This part joins a landing leg to the boom above it, on a small aircraft that lands vertically. Datum: the boom's axis at the leg.

1. The boom is an octagonal tube, 38 wide and 25 high with 6 mm bevels. It leans 3 degrees sideways, while the leg must stand upright as seen from ahead. Seen from the side, the leg is square to the boom, which points 3.7 degrees nose-up when the aircraft is parked.
2. The leg is a tube 35 outside and 185 long, with a 4 mm rubber sole under it. The ground is 210 below the datum.
3. Two M5 bolts pass through the boom's 1.5 mm floor, 27 ahead of the leg's axis and 27 behind, into threaded aluminium posts, 10 across, that stand on that floor inside the boom. Each comes with a metal sleeve that carries its clamping: 9 shank, 11.5 flange, 7 long.
4. Landing puts 250 N up the leg, or 100 N sideways at the foot.
5. The thin boom wall must not be dented.
6. The leg is never taken out of the socket; both come off the boom together.

Two per aircraft, 80 a year, outdoors to 55 °C.

Sideways load is the hard case: 100 N at the foot makes about 19 N m at the top of the leg. The socket has to pass that from a round tube into an octagonal one that leans. Sintered PA12 forms both fits in one piece.

- The cup is 42 mm outside with a 35.3 mm bore, and holds about 41 mm of the leg in glue. Its ring has a section modulus of 3,600 mm³, so it sees about 5 MPa.
- The leg's end stands on a floor about 8 mm thick under the boom, which spreads the 250 N.
- A saddle bears on the boom's underside, with 0.1 mm of play at each side. Its cheeks, about 3 mm thick, reach up past the middle of the boom and resist rolling.
- The saddle's channel is turned 3 degrees to the bore, so the leg stands upright as seen from ahead.
- Lugs about 7 mm thick take the bolt sleeves, so bolt force goes through metal and not through nylon. Each sleeve presses the boom's wall against the post behind it, so the wall is not dented.

The model, in FreeCAD:

```python
"""Leg socket."""

import math
import FreeCAD as App
import Part
from FreeCAD import Vector


def at(x, y, z, rx=0, ry=0):
    """A place, turned about x and then about its own y."""
    turn = App.Rotation(Vector(1, 0, 0), rx) * App.Rotation(Vector(0, 1, 0), ry)
    return App.Placement(Vector(x, y, z), turn)


STANCE = at(0, 0, -9, -3)  # at rest on two legs and the fin, nose up
BOND = 0.15
BOOM_X, BOOM_Z, BOOM_RISE, CANT = 407, 222, 0.7, 3  # the rotors lean outward, for yaw control
BOOM = at(BOOM_X, 0, BOOM_Z, -BOOM_RISE, CANT)
BOOM_W = 38
BOOM_H = 25
BOOM_BEVEL = 6
LEG_Y = 40
LEG_D = 35
LEG_L = 185
LEG_BOLT_PITCH = 54
CRUSH_SLEEVE = (5.3, 9, 11.5, 1.5, 7)


def ground_z(y, place):
    """Height of the ground under a place on the airframe, at y."""
    place = STANCE * place
    return -place.multVec(Vector(0, y, 0)).z / place.Rotation.multVec(Vector(0, 0, 1)).z


LEG = BOOM * at(0, LEG_Y, 0, 0, -CANT)
SOLE_T = 4
LEG_TOP = ground_z(LEG_D / 2 - 1, LEG) + SOLE_T + LEG_L
POSTS_Y = (LEG_Y - LEG_BOLT_PITCH / 2, LEG_Y + LEG_BOLT_PITCH / 2)  # ahead of the leg and behind it


def boom_outline(inset=0):
    w, h, bevel = BOOM_W / 2 - inset, BOOM_H / 2 - inset, BOOM_BEVEL - inset * (2 - math.sqrt(2))
    half = [(w - bevel, -h), (w, bevel - h), (w, h - bevel), (w - bevel, h)]
    return half + [(-x, z) for x, z in half[::-1]]


def boom_bar(y0, y1, inset=0):
    points = [Vector(x, y0, z) for x, z in boom_outline(inset)]
    return Part.Face(Part.makePolygon(points + points[:1])).extrude(Vector(0, y1 - y0, 0))


boom = LEG.inverse() * BOOM
_, shank, flange, flange_t, length = CRUSH_SLEEVE
seat = -BOOM_H / 2 - length

body = Part.makeCone(20.2, 21, 1, Vector(0, 0, -62))
body = body.fuse(Part.makeCylinder(21, 48, Vector(0, 0, -61)))

cheek = [(-12, -28), (12, -28), (30, -12), (26, 4), (-26, 4), (-30, -12)]
points = [Vector(-22.5, y, z) for y, z in cheek]
saddle = Part.Face(Part.makePolygon(points + points[:1])).extrude(Vector(45, 0, 0))
saddle = saddle.makeFillet(6, [e for e in saddle.Edges if e.BoundBox.XLength > 1])
block = Part.makeBox(44, 80, 60, Vector(-22, -40, -28))
block = block.makeFillet(14, [e for e in block.Edges if e.BoundBox.YLength > 1])
saddle = saddle.common(block)

# lugs for the bolts
r = 9
y0, y1 = POSTS_Y
slot = Part.Wire([
    Part.LineSegment(Vector(r, y0, seat), Vector(r, y1, seat)).toShape(),
    Part.Arc(Vector(r, y1, seat), Vector(0, y1 + r, seat), Vector(-r, y1, seat)).toShape(),
    Part.LineSegment(Vector(-r, y1, seat), Vector(-r, y0, seat)).toShape(),
    Part.Arc(Vector(-r, y0, seat), Vector(0, y0 - r, seat), Vector(r, y0, seat)).toShape(),
])
lugs = Part.Face(slot).extrude(Vector(0, 0, length + 1)).transformed(boom.toMatrix())

part = body.fuse(saddle).removeSplitter()
part = part.fuse(lugs).removeSplitter()
part = part.cut(boom_bar(-40, 80, -0.1).transformed((boom * at(0, 0, 0.1)).toMatrix()))

# the leg's bore, with a lead-in
bore_r, lead = LEG_D / 2 + BOND, 0.8
part = part.cut(Part.makeCylinder(bore_r, 62 + LEG_TOP, Vector(0, 0, -62)))
part = part.cut(Part.makeCone(bore_r + lead, bore_r, lead, Vector(0, 0, -62)))

# the crush sleeves, with the way to their flanges cleared
for y in POSTS_Y:
    hole = Part.makeCylinder((shank + 0.2) / 2, length + 1, Vector(0, y, seat))
    part = part.cut(hole.transformed(boom.toMatrix()))
    hole = Part.makeCylinder((flange + 0.4) / 2, 12 + flange_t, Vector(0, y, seat - 12))
    part = part.cut(hole.transformed(boom.toMatrix()))

result = part.removeSplitter()
Part.show(result)
```
